- Carries a servo's motion to a model helicopter's swashplate. There is one on each side of the body.
- Datum: the pivot axis, z 0 on the body's side plate, mm.
- Pivot: a 3 mm screw with two flanged ball bearings, 3 x 6 x 2.5, flange 7.2 x 0.6. A spacer holds the inner flange's outer face at z 2.5.
- Three link balls with M2.5 studs 3.5 long: two for the servo's push-pull rods at (0,12) and (0,−12), one for the swashplate rod at (30,0). Ball centres at z 11.4, each 4.5 above its seat.
- It swings 35° each way.
- The servo stalls at 1.2 N m, which is 40 N at the swashplate ball.
- No free play allowed; dust, oil, vibration.
- 300 a year.

The balls' seats lie at z 11.4 − 4.5 = 6.9 and the inner flange ends at 3.1, so a flat plate of 3.8 mm fits between. That is also exactly the two bearing bodies, 1.9 mm each. They meet in the middle of one straight bore, with a flange on either face, and nothing else has to hold them.

I mill it from 6061-T6 plate. Outline, bore and threads all run straight through, so one set-up does them, and the part can be turned over for the other side.

The bore is 5.99 mm, a light press that leaves no play. Round it the hub is 12 mm across, and each ball gets an eye of 3.2 mm radius.

The long arm is 9 mm wide where it leaves the hub. There 40 N × 21 mm on a section of 9 x 3.8 gives 840 / 51 = 16 MPa. Hollows of 4.5 mm radius lead it into the cross arms without a sharp corner.

CAD program (build123d, mm):

```python
"""Bellcrank, about its pivot. Its z 0 is the face toward the side plate, which lies at z 3.1 from the brief's datum."""

import math
from build123d import *

BEARING_FIT = 0.01
LEAD = 0.3
BEARINGS = {
    "6901": (12, 24, 6), "6800": (10, 19, 5), "688": (8, 16, 5), "6706": (30, 37, 4), "MR105": (5, 10, 3),
    "MF63": (3, 6, 2.5, 7.2, 0.6), "MF84": (4, 8, 3, 9.2, 0.6), "MF106": (6, 10, 3, 11.2, 0.6), "F688": (8, 16, 5, 18, 1.1), "F6701": (12, 18, 4, 19.5, 0.8),
}
LEVER_T = 3.8
BALL_THREAD = 2.5
HORN_R = 12
CRANK_ARM = 30
X, Y, Z = Vector(1, 0, 0), Vector(0, 1, 0), Vector(0, 0, 1)


def across(x):
    """The plane at x on which (y, z) are drawn."""
    return Plane.YZ.offset(x)


def station(y):
    """The plane at y on which (x, z) are drawn; it faces -y."""
    return Plane.XZ.offset(-y)


def closed(runs):
    """A face from corners given as (point), (start, end) or (start, middle, end), joined by lines."""
    edges = []
    for run, following in zip(runs, runs[1:] + runs[:1]):
        if len(run) > 1:
            edges.append(Edge.make_three_point_arc(*run) if len(run) == 3 else Edge.make_line(*run))
        if (following[0] - run[-1]).length > 1e-6:
            edges.append(Edge.make_line(run[-1], following[0]))
    face = Face(Wire(edges))
    return face if face.normal_at().Z > 0 else -face


def outline(corners):
    """A polygon of corners (x, y), (x, y, fillet) or (x, y, -chamfer)."""
    points, runs = [Vector(c[0], c[1]) for c in corners], []
    for k, corner in enumerate(corners):
        size, here = corner[2] if len(corner) > 2 else 0, points[k]
        back, on = (points[k - 1] - here).normalized(), (points[(k + 1) % len(points)] - here).normalized()
        half = math.acos(max(-1, min(1, back.dot(on)))) / 2
        if size > 0:
            leg = size / math.tan(half)
            runs.append((here + back * leg, here + (back + on).normalized() * (size / math.sin(half) - size), here + on * leg))
        else:
            runs.append((here - back * size, here - on * size) if size else (here,))
    return closed(runs)


def lever(eyes):
    """The outline of a belt laid anticlockwise round circles (x, y, radius); a negative radius is a hollow."""
    normals = []
    for a, b in zip(eyes, eyes[1:] + eyes[:1]):
        normals.append(math.atan2(b[1] - a[1], b[0] - a[0]) - math.acos((a[2] - b[2]) / math.hypot(b[0] - a[0], b[1] - a[1])))
    runs = []
    for k, (x, y, r) in enumerate(eyes):
        start, end = normals[k - 1], normals[k]
        turn = (end - start) % math.tau if r >= 0 else -((start - end) % math.tau)
        runs.append(tuple(Vector(x + r * math.cos(start + turn * f), y + r * math.sin(start + turn * f)) for f in ((0, 0.5, 1) if r else (0,))))
    return closed(runs)


def slab(face, start, end, along="z", mode=Mode.ADD):
    """Extrudes a face drawn in (y, z), (x, z) or (x, y) from start to end along x, y or z."""
    plane, way = {"x": (across(start), X), "y": (station(start), Y), "z": (Plane.XY.offset(start), Z)}[along]
    extrude(plane * face, end - start, dir=way, mode=mode)


def turned(corners, at=(0, 0, 0), along=Z, mode=Mode.ADD):
    """Revolves corners (radius, height) about an axis."""
    revolve(Plane(at, z_dir=along).location * (Plane.XZ * outline(corners)), Axis(at, along), mode=mode)


def holes(places, along, d, depth):
    """Holes that start at the places and run along a direction."""
    with Locations(*[Plane(at, z_dir=along) for at in places]):
        Cylinder(d / 2, depth, align=(Align.CENTER, Align.CENTER, Align.MIN), mode=Mode.SUBTRACT)


def seat(at, along, d, depth, through=False):
    """A bore for a fit, with its lead-in."""
    far = [(d / 2, depth - LEAD), (d / 2 + LEAD, depth)] if through else [(d / 2, depth)]
    turned([(0, 0), (d / 2 + LEAD, 0), (d / 2, LEAD), *far, (0, depth)], at, along, Mode.SUBTRACT)


def flat_lever(eyes, balls):
    """A lever with a seat for two flanged bearings on its origin, and threads for its link balls."""
    slab(lever(eyes), 0, LEVER_T)
    seat((0, 0, 0), Z, BEARINGS["MF63"][1] - BEARING_FIT, LEVER_T, through=True)
    holes([(x, y, 0) for x, y in balls], Z, BALL_THREAD, LEVER_T)


CRANK_BALLS = [(0, HORN_R), (0, -HORN_R), (CRANK_ARM, 0)]


def tee_eyes(tip):
    return [*tip, (9, 9, -4.5), (0, HORN_R, 3.2), (0, 0, 6), (0, -HORN_R, 3.2), (9, -9, -4.5)]


with BuildPart() as part:
    flat_lever(tee_eyes([(CRANK_ARM, 0, 3.2)]), CRANK_BALLS)

result = part.part
```
